Inside a drone's belly, one cross-frame must carry the rear of the battery floor and keep the 2.3 kg pack from lifting or shifting sideways. Taking z from the boom axis and y from the centreline, the floor is 76 mm wide with its underside at z -77, and the pack's rear end, 76 mm wide, slides in from the front along it and fills z -74 to -8; the frame is bonded into a shell 1.4 mm thick, about 132 mm wide and reaching down to z -107 outside, must stay below a tray at z 11, and lets a 2 mm switch lead through at y 47, z -45. In a 10 g touchdown the pack tips over the next frame forward and its rear end pushes up with about 20 N; the shop needs 150 a year.

All the features lie in one plane, so I cut the frame by laser from 3 mm plywood. It is light, bonds well and needs no tool. Its outline follows the shell with a 0.15 mm glue line.

The opening is 77.2 mm wide, which leaves 0.6 mm on each side of the pack, and the posts beside it hold the pack sideways. The floor rests on the opening's lower edge.

Two ears reach 18.6 mm inwards over the pack, 0.6 mm above it. The pack slides under them with no catch to work. Each takes 10 N. Even at its tip that gives 10 × 18.6 / 24.5 mm³ = 8 MPa in an ear 7 mm deep, which plywood carries easily. The ears stop 40 mm apart and end at z -0.4, well below the tray.

A 6 mm hole passes the switch lead. There is also a 40 × 10 mm slot below the floor.

CAD program (build123d, mm):

```python
"""Battery former. Carries the floor; its two ears hold the battery's rear end down, and its posts hold it sideways.
The frame is drawn flat: its x is the drone's y, its y is the drone's z, and its thickness runs forward."""

from functools import cache
from math import cos, pi, radians, sin, tan
from build123d import *

CUT = Mode.SUBTRACT
SIDES = (-1, 1)  # lower, upper half of the shell
BOND = 0.15
BODY_WALL = 1.4
SKIRT = 4
PARTING = -8
POD = [(-292, 22.5, -2, -48), (-255, 28.5, 12, -53), (-215, 37, 28, -61), (-170, 48, 42, -75), (-120, 58, 51, -90),
       (-68, 64, 55, -102), (-16, 66, 55.5, -107), (36, 66, 53, -108), (88, 64.5, 48, -105)]
POD_FULLNESS = {1: 2.0, -1: 2.5}
RIB_T = 3
BATTERY = (215, 76, 82)
FLOOR_Z = -77
FLOOR_T = 3
BATTERY_FORMER_X = -14
BATTERY_HEAD = (32, 66)
SWITCH_LEAD = (47, -45)


def inset(grid, wall):
    """Sections (x, y, height) moved in by a wall's thickness, each within its own plane."""
    grid = [[Vector(p) for p in row] for row in grid]
    across = Vector(1, 0, 0) if abs(grid[0][0].X - grid[0][-1].X) < 1e-6 else Vector(0, 1, 0)
    rows = []
    for i, row in enumerate(grid):
        before, after = grid[max(i - 1, 0)], grid[min(i + 1, len(grid) - 1)]
        normals = [(row[min(j + 1, len(row) - 1)] - row[max(j - 1, 0)]).cross(after[j] - before[j]).normalized() for j in range(len(row))]
        inward = -1 if normals[len(row) // 2].Z > 0 else 1
        flat = [n - across * n.dot(across) for n in normals]
        rows.append([p + n * (inward * wall / n.dot(n)) for p, n in zip(row, flat)])
    return rows


def smooth(rows, steps=3):
    """More rows between the given ones, on a Catmull-Rom curve: a loft through few sections ripples."""
    def beyond(a, b, c):
        return [3 * p - 3 * q + r for p, q, r in zip(a, b, c)]
    padded = [beyond(*rows[:3]), *rows, beyond(*rows[:-4:-1])]
    return [[b + t * (c - a + t * (2 * a - 5 * b + 4 * c - d + t * (3 * (b - c) + d - a))) / 2 for a, b, c, d in zip(*padded[k:k + 4])]
            for k in range(len(rows) - 1) for t in (i / steps for i in range(steps))] + [rows[-1]]


def curve(points):
    return Edge.make_spline([Vector(p) for p in points], parameters=list(range(len(points))))


def half_body(grid, wall, side, level):
    """The solid under a grid of sections, above (side 1) or below (-1) the parting at z = level."""
    wires = []
    for row in inset(grid, wall):
        points = [Vector(p.X, p.Y, level + side * p.Z) for p in row]
        feet = [Vector(p.X, p.Y, level - side * (SKIRT + wall)) for p in (points[-1], points[0])]
        wires.append(Wire([curve(points), *Wire.make_polygon([points[-1], *feet, points[0]], close=False).edges()]))
    return Solid.make_loft(wires)


def oval(x, half, height, fullness):
    """Half a superellipse across x, whose sides lean in by 2 degrees of draft."""
    points = []
    for k in range(17):
        c, s = cos(k * pi / 16), sin(k * pi / 16)
        r = (abs(c) ** fullness + s ** fullness) ** (-1 / fullness)
        points.append((x, (half - height * r * s * tan(radians(2))) * r * c, height * r * s))
    return points


@cache
def pod(side, wall=0):
    rows = [oval(x, half, top - PARTING if side > 0 else PARTING - bottom, POD_FULLNESS[side]) for x, half, top, bottom in smooth(POD)]
    return half_body(rows, wall, side, PARTING)


def inside(loft, wall, plane, level=PARTING):
    """The outline within both shells on a plane across them, in that plane's coordinates, less the glue line."""
    halves = []
    for side in SIDES:
        cut = loft(side, wall + BOND).intersect(Face.make_rect(2000, 2000, plane))
        halves += Compound(cut.faces()).split(Plane.XY.offset(level), Keep.TOP if side > 0 else Keep.BOTTOM).faces()
    flat = [plane.to_local_coords(f) for f in halves]
    flat = [f if f.normal_at().Z > 0 else -f for f in flat]
    return max(flat[0].fuse(*flat[1:]).clean().faces(), key=lambda f: f.area)


def across_x(x):
    return Plane.YZ.offset(x)


top = FLOOR_Z + FLOOR_T + BATTERY_HEAD[1] + 0.6
with BuildPart() as former:
    with BuildSketch():
        add(inside(pod, BODY_WALL, across_x(BATTERY_FORMER_X)))
        with Locations((0, top - 5)):
            Rectangle(200, 200, align=(Align.CENTER, Align.MIN), mode=CUT)
            RectangleRounded(BATTERY[1] + 18, 24, 4)
            Rectangle(40, 30, mode=CUT)
        with Locations((0, FLOOR_Z - 0.1)):
            Rectangle(BATTERY[1] + 1.2, top - FLOOR_Z + 0.1, align=(Align.CENTER, Align.MIN), mode=CUT)
        with Locations((0, FLOOR_Z - 14)):
            SlotOverall(40, 10, mode=CUT)
        with Locations(SWITCH_LEAD):
            Circle(3, mode=CUT)
    extrude(amount=RIB_T)

result = former.part
```
